A toy drone's tail arm holds two motors, one above the other, for two rotors on one axis. This is its lower shell. Datum: rotor axis is z, counted from the seam away from the upper shell; the arm runs to −x.

- Upper shell: arm 10.6 wide to x −61.2, pod radius 10.25. At radius 12.3, at 45° and every 90°, it has spigots 2.4 across and 0.6 high, with threads for 1.4 × 5 screws.
- Bridge plate in the seam, reaching z 0.6; to be held down.
- Motor 8.5 × 20, axis z 4.85, front face x −9.5, nose 3 across; torque 2.3 mN·m; warm; leads at the rear.
- Bush 4 outside, z 11.45 to 13.45; shaft 2.
- Crown gear radius 7.75, z 2.85 to 10.65. Propeller hub from z 14.85.
- Frame posts, 4.0 across at z 10.15, pass through at x −58.2 and −46. Frame ribs bear at z 10.15.
- 200,000 a year.

Depth is what shapes this shell: the motor's axis lies 4.85 mm off the seam to leave room for the bridge. The arm is therefore 10.15 mm deep on this side, with its flat sole on the frame's ribs. It is injection moulded in PP, with 0.8 mm walls drawn from the seam.

Two cradles bored 8.42 mm squeeze the can against the bridge, and a stop rib stands at each end of it. The stop ribs, and three more inside the pod, end at z 0.6, where they pinch the bridge against the upper shell. The three in the pod have their inner faces at radius 8.6 mm, where they run into its sloping roof. From radius 8.3 mm they would stop up to 0.19 mm short of it at their inner ends, an undercut that cannot be drawn from the seam.

The bush has a pressed seat of 3.96 mm in a neck that ends 0.5 mm short of the propeller's hub.

Four low lugs, 1.8 mm high, have sockets for the spigots and 1.6 mm clearance holes, which leave 3.8 mm of screw for the other shell, 0.6 mm of it in the spigot. The posts pass through 4.2 mm holes in the sole.

Holes and slots along the arm and six curved slots in the pod cool the motor. Two ribs run down the pod's back.

The model, in CadQuery:

```python
"""Tail arm lower."""

import math
import cadquery as cq

DRAFT = 1.0
PRESS = 0.04  # interference on the diameter, steel or bronze in plastic
LEAD_IN = 0.3
SMALL_CLEAR = 1.6
MOTOR_D = 8.5
MOTOR_L = 20
MOTOR_NOSE_D = 3
MOTOR_X = -9.5
MOTOR_PLAY = 0.25
CRUSH = 0.08
BUSH_D = 4
BUSH_L = 2
OUTER_BUSH_Z = 6.6
SHAFT_D = 2
ARM_HALF, ARM_CHAMFER, ARM_WALL = 5.3, 1.3, 0.8
BRIDGE_T = 1.2
TAIL_LIFT = (MOTOR_D + BRIDGE_T) / 2  # each tail motor lies this far off the seam
TAIL_ARM_L = 61.2
TAIL_FIXINGS = (-58.2, -46)
POST_D, POST_PLAY, WELL_DEPTH, WELL_FLOOR = 3.4, 0.2, 1.6, 1.2
POD_R, POD_BAND, POD_SHOULDER_R, POD_SHOULDER_Z, NECK_R, NECK_Z = 10.25, 3.9, 6, 7.1, 3, 9.5
LUG_R, LUG_ANGLES, FOOT_D, FOOT_H = 12.3, (45, 135, 225, 315), 4.1, 1.8
LUG_SPIGOT_D, LUG_SPIGOT_H = 2.4, 0.6
ARM_HOLES, ARM_HOLE_D, ARM_HOLE_Y = (-11.7, -14.4, -17.1, -31.5, -34.2, -36.9), 1.3, 1.9
ARM_SLOT_X, ARM_SLOT_L, ARM_SLOT_W = -23, 4.8, 1.6
CRADLES_X, CRADLE_T, RIB_T, LEAD_NOTCH_D = (-13.6, -27.6), 1.1, 1, 5.2
POD_SLOT, POD_SLOT_W, POD_SLOT_ANGLES = [(4.3, -14), (6.8, 4), (8.8, 12)], 1.1, range(-125, 126, 50)  # swirled vents: radius and angle of three points on each
SEAM_RIB_Y, SEAM_RIB_T, SEAM_RIB_R = 1.3, 1.1, 10.9  # two ribs down the back of the tail pod
BRIDGE_RIBS = (-100, 0, 100)
BRIDGE_RIB_R = 8.6  # from here outward the ribs run into the pod's sloping roof, without an undercut


def tan(degrees):
    return math.tan(math.radians(degrees))


def polar(radius, degrees):
    return radius * math.cos(math.radians(degrees)), radius * math.sin(math.radians(degrees))


def turned(profile):
    """A body turned about Z from its outline (radius, height)."""
    return cq.Workplane("XZ").polyline(profile).close().revolve(360, (0, 0, 0), (0, 1, 0))


def block(x0, x1, y0, y1, z0, z1, draft=DRAFT):
    """A rib or room from z0 to z1, narrowing by its draft."""
    lean = 2 * abs(z1 - z0) * tan(draft)
    return (
        cq.Workplane("XY", origin=((x0 + x1) / 2, (y0 + y1) / 2, z0))
        .rect(x1 - x0, y1 - y0)
        .workplane(offset=z1 - z0)
        .rect(x1 - x0 - lean, y1 - y0 - lean)
        .loft(ruled=True)
    )


def seam_rib(y, x0, z0, x1, z1):
    """A straight, drafted rib that stands on the seam; its free edge runs from (x0, z0) to (x1, z1)."""
    sections = []
    for x, z, way in ((x0, z0, 1), (x1, z1, -1)):
        lean = z * tan(DRAFT)
        root, tip = SEAM_RIB_T / 2, SEAM_RIB_T / 2 - lean
        corners = [(x, y - root, 0), (x, y + root, 0), (x + way * lean, y + tip, z), (x + way * lean, y - tip, z)]
        sections.append(cq.Wire.makePolygon([cq.Vector(*p) for p in corners], close=True))
    return cq.Workplane(obj=cq.Solid.makeLoft(sections, True))


def pod_profile(lift, inset):
    """The pod's outline (radius, height) from the seam upward, set in by inset."""
    def side(z):
        return POD_R - inset - z * tan(DRAFT), z

    return [side(0), side(lift + POD_BAND - 0.5 * inset), (POD_SHOULDER_R - 0.3 * inset, lift + POD_SHOULDER_Z - inset), (0, lift + POD_SHOULDER_Z - inset)]


def arm_skin(length, lift, inset):
    """Pod and arm as one solid, set in by inset; what is set in runs out of the root."""
    top, half, chamfer_w = lift + ARM_HALF - inset, ARM_HALF - inset, ARM_CHAMFER - 0.6 * inset
    narrow = half - (top - chamfer_w) * tan(DRAFT)
    right = [(half, 0), (narrow, top - chamfer_w), (narrow - chamfer_w, top)]
    arm = (
        cq.Workplane("YZ", origin=(-POD_SHOULDER_R, 0, 0))
        .polyline(right + [(-y, z) for y, z in right[::-1]])
        .close()
        .extrude(POD_SHOULDER_R - length - bool(inset))
    )
    return turned([(0, 0)] + pod_profile(lift, inset)).union(arm)


def motor_notch(x0, x1, d, lift):
    """A seat along x, round at the top and open toward the seam."""
    foot = d / 2 + (lift + 1) * tan(DRAFT)
    return (
        cq.Workplane("YZ", origin=(x0, 0, 0))
        .moveTo(d / 2, lift)
        .threePointArc((0, lift + d / 2), (-d / 2, lift))
        .lineTo(-foot, -1)
        .lineTo(foot, -1)
        .close()
        .extrude(x1 - x0)
    )


def pod_vent(angle, z):
    """A curved slot with round ends, cut upward from z."""
    arc = cq.Edge.makeThreePointArc(*(cq.Vector(*polar(r, angle + turn), 0) for r, turn in POD_SLOT))
    middle = [arc.positionAt(t) for t in (0, 0.5, 1)]
    along = [arc.tangentAt(t) * (POD_SLOT_W / 2) for t in (0, 0.5, 1)]
    left = [(p.x - a.y, p.y + a.x) for p, a in zip(middle, along)]
    right = [(p.x + a.y, p.y - a.x) for p, a in zip(middle, along)]
    start, end = middle[0] - along[0], middle[2] + along[2]
    return (
        cq.Workplane("XY", origin=(0, 0, z))
        .moveTo(*left[0])
        .threePointArc(left[1], left[2])
        .threePointArc((end.x, end.y), right[2])
        .threePointArc(right[1], right[0])
        .threePointArc((start.x, start.y), left[0])
        .close()
        .extrude(5)
    )


def make_tail_arm_lower():
    """The lower half of the tail arm with its gear pod, which a rotor shaft leaves."""
    length, lift = TAIL_ARM_L, TAIL_LIFT
    ceiling = lift + ARM_HALF - ARM_WALL
    floor = BRIDGE_T / 2  # ribs of the tail arm stop at the bridge
    motor_end = MOTOR_X - MOTOR_L - MOTOR_PLAY
    post_top = lift + ARM_HALF - WELL_DEPTH - WELL_FLOOR
    mid_wall = arm_skin(length, lift, ARM_WALL / 2)

    def cross_rib(x, thickness, foot, notch_d):
        return (
            block(x, x + thickness, -ARM_HALF, ARM_HALF, ceiling + ARM_WALL, foot, 0.5)
            .intersect(mid_wall)
            .cut(motor_notch(x - 1, x + 2, notch_d, lift))
        )

    shell = arm_skin(length, lift, 0)
    for angle in LUG_ANGLES:  # screw lugs
        lug = (
            cq.Workplane("XY")
            .pushPoints([polar(LUG_R - 1.5, angle)])
            .slot2D(3 + FOOT_D, FOOT_D, angle)
            .extrude(FOOT_H, taper=DRAFT)
        )
        shell = shell.union(lug)
    shoulder = lift + POD_BAND
    for y in (SEAM_RIB_Y, -SEAM_RIB_Y):
        shell = shell.union(seam_rib(y, POD_R - ARM_WALL, shoulder - 1, SEAM_RIB_R, shoulder - 2))
    shell = shell.cut(arm_skin(length, lift, ARM_WALL))

    # cradles of the motor and the stops at its ends
    for x in CRADLES_X:
        shell = shell.union(cross_rib(x, CRADLE_T, lift, MOTOR_D - CRUSH))
    for x, d in ((MOTOR_X, MOTOR_NOSE_D + 0.3), (motor_end - RIB_T, LEAD_NOTCH_D)):
        shell = shell.union(cross_rib(x, RIB_T, floor, d))

    # seat of the bush
    mouth, seat = lift + OUTER_BUSH_Z, lift + OUTER_BUSH_Z + BUSH_L
    neck_foot, neck_top = lift + POD_SHOULDER_Z - 0.1, lift + NECK_Z
    neck_r = NECK_R - (neck_top - neck_foot) * tan(DRAFT)
    shell = shell.union(turned([(0, neck_foot), (NECK_R, neck_foot), (neck_r, neck_top), (0, neck_top)]))
    bush_r, room_r, shaft_r = (BUSH_D - PRESS) / 2, (BUSH_D + 0.6) / 2, (SHAFT_D + 0.5) / 2
    shell = shell.cut(turned([
        (0, mouth - 1),
        (room_r, mouth - 1),
        (room_r, mouth),
        (bush_r + LEAD_IN, mouth),
        (bush_r, mouth + LEAD_IN),
        (bush_r, seat),
        (shaft_r, seat),
        (shaft_r, seat + 2),
        (0, seat + 2),
    ]))

    # ribs that pinch the bridge
    bridge_rib = block(BRIDGE_RIB_R, POD_R - ARM_WALL / 2, -0.55, 0.55, lift + POD_BAND + 0.2, floor, 0.5)
    for angle in BRIDGE_RIBS:
        shell = shell.union(bridge_rib.rotate((0, 0, 0), (0, 0, 1), angle))

    # spigots on the upper lugs centre the shells on each other
    socket_r, socket_h = (LUG_SPIGOT_D + 0.1) / 2, LUG_SPIGOT_H + 0.1
    lug_hole = turned([
        (0, 0),
        (socket_r, 0),
        (socket_r - socket_h * tan(10), socket_h),
        (SMALL_CLEAR / 2, socket_h),
        (SMALL_CLEAR / 2, FOOT_H),
        (0, FOOT_H),
    ])
    for angle in LUG_ANGLES:
        shell = shell.cut(lug_hole.translate((*polar(LUG_R, angle), 0)))

    # the chassis' posts pass through the lower shell into sockets under the wells of the upper one
    top = ceiling + ARM_WALL
    foot_d = POST_D + 2 * (post_top + top) * tan(DRAFT)
    post_r = (foot_d + POST_PLAY) / 2
    post_hole = turned([(0, ceiling), (post_r, ceiling), (post_r, top - LEAD_IN), (post_r + LEAD_IN, top), (0, top)])
    for x in TAIL_FIXINGS:
        shell = shell.cut(post_hole.translate((x, 0, 0)))

    # cooling holes and vents
    roof = cq.Workplane("XY", origin=(0, 0, ceiling - 0.3))
    holes = roof.pushPoints([(x, y) for x in ARM_HOLES for y in (ARM_HOLE_Y, -ARM_HOLE_Y)]).circle(ARM_HOLE_D / 2).extrude(2)
    slots = (
        cq.Workplane("XY", origin=(0, 0, ceiling - 0.3))
        .pushPoints([(ARM_SLOT_X, ARM_HOLE_Y), (ARM_SLOT_X, -ARM_HOLE_Y)])
        .slot2D(ARM_SLOT_L, ARM_SLOT_W)
        .extrude(2)
    )
    shell = shell.cut(holes).cut(slots)
    for angle in POD_SLOT_ANGLES:
        shell = shell.cut(pod_vent(angle, lift + POD_BAND - 0.5))
    return shell


result = make_tail_arm_lower()
```
